A robot's forearm leaves its elbow joint at a right angle, and this piece makes the turn with five wires inside. From the point where the two axes cross, the elbow joint's flange meets it at z = 40.7 mm and the forearm tube's at x = 49.2 mm, with 1.6 mm spigots for bores of 46.4 and 34.4 mm. The mating flanges are 58.8 and 46.8 mm across. V-clamps reach behind this piece's own flanges, which must be 1.7 mm thick to fit their grooves, down to diameters of 55.2 and 43.2 mm, and need room back to z = 37 and x = 45.5, where the outside should be 74 and 62 mm. Clocking pins of 2 mm stand out 2.5 mm from the neighbours, at radius 25.2 toward +x and radius 19.2 toward −z. The peak moment is 28 N m, splashes reach the outside, and 4,000 pieces are needed a year.

A hollow that bends through 90° and closes in at both ends cannot be bored, and no steel core can be drawn out of it. So the piece is cast in A356 round a sand core, and 4,000 a year justify a permanent steel mould for the outside.

The outside narrows steadily from 74 to 62 mm. The wall is 4 mm round the bend and 5.5 mm at the ends. Behind each shoulder the core narrows and leaves a 3.5 mm end wall. Without it the flange would hang free, since its throat is smaller than the hollow behind it.

The smaller throat sees 28,000 × 21.2 ÷ 89,900 = 6.6 MPa. The end wall behind it is the weakest section: the moment pulls on it with up to 28,000 ÷ (π × 21.2²) = 19.8 N/mm, and bends it over the 4.3 mm between throat and hollow to about 3 × 19.8 × 4.3 ÷ 3.5² = 21 MPa. A356 yields at 80 MPa or more even without heat treatment, so casting and stiffness set the walls, not strength.

Both flanges carry 1.5 mm of stock on face and rim and 1 mm in the bore, and are milled: face, rim, clamp groove and spigot bore. The pin holes are reamed to 2.02 mm for a sliding fit.

The model, in CadQuery:

```python
"""Elbow piece."""

import math
import cadquery as cq

ELBOW_OFFSET = 93
LEAD = 0.5  # lead-in chamfer
SEAM = 1  # from a housing's end to the connection that turns under it
FLANGE_HEIGHT = 2.2
SPIGOT, SPIGOT_ROOM = 1.6, 0.2  # centres the coned flange in the square one
KEY_PIN_D, KEY_PIN_OUT = 2, 2.5
DOWEL_PLAY = 0.02
DRILL_POINT = 0.3  # height of a 118 degree point, in diameters


class Size:
    """One size of joint. Its z is the motor axis, with the output below and the cap above; the side port opens toward +x."""

    def __init__(self, r, out, band, clamp_wall, groove, flange):
        self.r, self.out, self.band = r, out, band
        # A connection is a square-backed flange and a coned one, face to face in a V-clamp under the flat ring.
        # Its z counts from the mouth, where the flat ring ends on the coned flange's side
        self.neck_r = r - 0.5
        self.seat_r = r - 1.5
        self.flange_r = self.seat_r - clamp_wall
        self.throat_r = self.flange_r - FLANGE_HEIGHT
        self.key_r = self.throat_r - KEY_PIN_D
        self.bore_r = self.key_r - KEY_PIN_D
        self.flange_back = groove - band
        self.face = self.flange_back + flange
        self.ledge = self.face - SPIGOT - SPIGOT_ROOM


MEDIUM = Size(r=37.5, out=48, band=7, clamp_wall=6.6, groove=2, flange=1.7)
SMALL = Size(r=31.5, out=42.35, band=7, clamp_wall=6.6, groove=2, flange=1.7)
ELBOW_A = ELBOW_OFFSET - MEDIUM.out - SEAM  # from the bend's corner to the mouth at the elbow joint
ELBOW_B = 52.5  # and to the mouth at the forearm
ELBOW_WALLS = (5.5, 4.5, 4, 4, 4, 4.5, 5.5)
ELBOW_STOCK, ELBOW_END_WALL = 1.5, 3.5


def tool_shape(points):
    """What a drill, reamer or tap leaves, from its profile: the mouth is at the origin, and the hole goes toward -z."""
    return cq.Workplane("XZ").polyline(points).close().revolve(360, (0, 0), (0, 1)).val()


def reamed(d, depth):
    return tool_shape([(0, 0), (d / 2, 0), (d / 2, -depth), (d / 2 - 0.1, -depth), (d / 2 - 0.1, -depth - 0.6),
                       (0, -depth - 0.6 - DRILL_POINT * (d - 0.2))])


def square_flange(s):
    """Its profile, from the shoulder to the face."""
    return [(s.throat_r, -s.band), (s.throat_r, s.flange_back), (s.flange_r, s.flange_back), (s.flange_r, s.face)]


def flange_cuts(s):
    """What is machined round and in a cast flange: its face, rim and groove, and the bore for the spigot."""
    return tool_shape([(0, 3), (s.r, 3), (s.r, -s.band), *square_flange(s), (s.bore_r + LEAD, s.face), (s.bore_r, s.face - LEAD),
                       (s.bore_r, s.ledge), (0, s.ledge)])


def disc(r, low, high):
    return cq.Workplane("XY").workplane(offset=low).circle(r).extrude(high - low).val()


ELBOW_MOUTHS = (
    (MEDIUM, cq.Location(cq.Vector(0, 0, ELBOW_A))),
    (SMALL, cq.Location(cq.Vector(ELBOW_B, 0, 0), cq.Vector(0, 1, 0), 90)),
)


def elbow_bend(hollow=False):
    """A quarter turn that narrows from the elbow joint to the forearm."""
    a, b, last = ELBOW_A - MEDIUM.band, ELBOW_B - SMALL.band, len(ELBOW_WALLS) - 1
    sections = []
    for k, wall in enumerate(ELBOW_WALLS):
        turn = k * math.pi / 2 / last
        plane = cq.Plane(
            origin=(b * (1 - math.cos(turn)), 0, a * (1 - math.sin(turn))),
            xDir=(math.cos(turn), 0, math.sin(turn)),
            normal=(math.sin(turn), 0, -math.cos(turn)),
        )
        r = MEDIUM.neck_r + (SMALL.neck_r - MEDIUM.neck_r) * k / last - wall * hollow
        sections.append(cq.Workplane(plane).circle(r).val())
    return cq.Workplane(obj=cq.Solid.makeLoft(sections))


def elbow_solid():
    """The casting's outside, with stock on both flanges."""
    body = elbow_bend()
    for size, mouth in ELBOW_MOUTHS:
        body = body.union(cq.Workplane(obj=disc(size.flange_r + ELBOW_STOCK, -size.band, size.face + ELBOW_STOCK).moved(mouth)))
    return body


def elbow_core():
    """It narrows behind each shoulder, to leave a wall under the flange."""
    core = elbow_bend(hollow=True)
    for size, mouth in ELBOW_MOUTHS:
        end_wall = disc(size.neck_r, -size.band - ELBOW_END_WALL, -size.band)
        opening = disc(size.bore_r - 1, -size.band - ELBOW_END_WALL - 1, size.face + ELBOW_STOCK)
        core = core.cut(cq.Workplane(obj=end_wall.moved(mouth))).union(cq.Workplane(obj=opening.moved(mouth)))
    return core


part = elbow_solid().cut(elbow_core())
for size, mouth in ELBOW_MOUTHS:
    key_hole = reamed(KEY_PIN_D + DOWEL_PLAY, KEY_PIN_OUT + 0.5)
    key_place = mouth * cq.Location(cq.Vector(size.key_r, 0, size.face))
    part = part.cut(cq.Workplane(obj=flange_cuts(size).moved(mouth))).cut(cq.Workplane(obj=key_hole.moved(key_place)))

result = part
```
